The outermost winding layer of a transformer coil is shorter than the coil. The space above and below it has to be filled, so that the coil can be clamped by its ends.

- The coil is 420 mm high. Measured from its lower end, the turns occupy 12 to 384 mm.
- The filling lies on paper of 174.6 x 286.6 mm with 42.3 mm corners. The layer measures 184 x 296 mm outside, and glass tape is wound over both.
- At each end of the coil four blocks, 40 x 35 mm, press on all its layers with about 1 kN each when hot (estimate). Air ducts leave each block about 1,200 mm² to bear on. Their centres are 74 mm to the side of the coil's axis and 85 mm to its front or rear.
- The end turns are live; the filling must insulate them from the coil's ends at up to 190 °C.
- One size should serve both ends. Four pieces a coil are allowed, which makes 24,000 a year.

The spaces are 12 mm high below the turns and 420 - 384 = 36 mm above. A ring 12 mm high fits both: one goes below and three above. So one width of strip does for the whole layer.

Each ring is aramid strip, wound in place on the paper. It needs no tool for its oval shape, and it stands 190 °C.

It is built up to 4.7 mm, flush with the turns. The tape then runs level from turns to packing, and the blocks find a flat end to press on.

A block bears on about 1,200 mm² of the coil's end, so the pressure is 1,000 / 1,200 = 0.8 MPa, which tightly wound strip carries on its edges. The lowest turn is 12 mm from the coil's end and the highest 36 mm.

CAD program (build123d, mm):

```python
"""HV edge packing D. The origin is the middle of the ring, on the coil's axis; the four rings' middles lie 6, 390, 402 and 414 above the coil's lower end."""

from build123d import *

LEG_W, STACK = 90, 116  # the section of legs and yokes
LV_BUILD = 10
LAYER_TURNS = (32, 32, 32, 30)  # HV, with a duct after the second layer
TURN_PITCH, LAYER_T, PAPER_T = 12, 4.7, 0.4  # the covered strip as wound, and the layer insulation
LEG_LINER_T, FORMER_T, BARRIER_T = 2, 2, 2  # insulation from leg to LV, and from LV to HV
COIL_PLAY = 1  # a side, so that a coil drops over its lined leg
DUCT = 10
WEDGE_T = 6
PACKING_H = TURN_PITCH
FORMER_IN = Vector(LEG_W / 2 + LEG_LINER_T + COIL_PLAY, STACK / 2 + WEDGE_T)
FORMER_OUT = FORMER_IN + (FORMER_T, FORMER_T)
LV_IN = FORMER_OUT + (0, DUCT)
BUILD_INS = [LV_IN, LV_IN + (LV_BUILD, LV_BUILD + DUCT)]
BUILD_OUTS = [inner + (LV_BUILD, LV_BUILD) for inner in BUILD_INS]
LV_OUT = BUILD_OUTS[-1]
BARRIER_IN = LV_OUT + (0, DUCT)
HV_IN = BARRIER_IN + (BARRIER_T, BARRIER_T)
LAYER_INS = [HV_IN + Vector(1, 1) * layer * (LAYER_T + PAPER_T) + (0, DUCT * (layer // 2)) for layer in range(len(LAYER_TURNS))]
LAYER_OUTS = [inner + (LAYER_T, LAYER_T) for inner in LAYER_INS]


def oval(half):
    """One surface of a coil: flat over the leg's width, with round corners."""
    with BuildSketch() as outline:
        RectangleRounded(2 * half.X, 2 * half.Y, half.X - LEG_W / 2)
    return outline.sketch


def ring(inner, outer):
    with BuildSketch() as section:
        add(oval(outer))
        add(oval(inner), mode=Mode.SUBTRACT)
    return section.sketch


layer = 3

with BuildPart() as packing:
    extrude(ring(LAYER_INS[layer], LAYER_OUTS[layer]), PACKING_H / 2, both=True)

result = packing.part
```
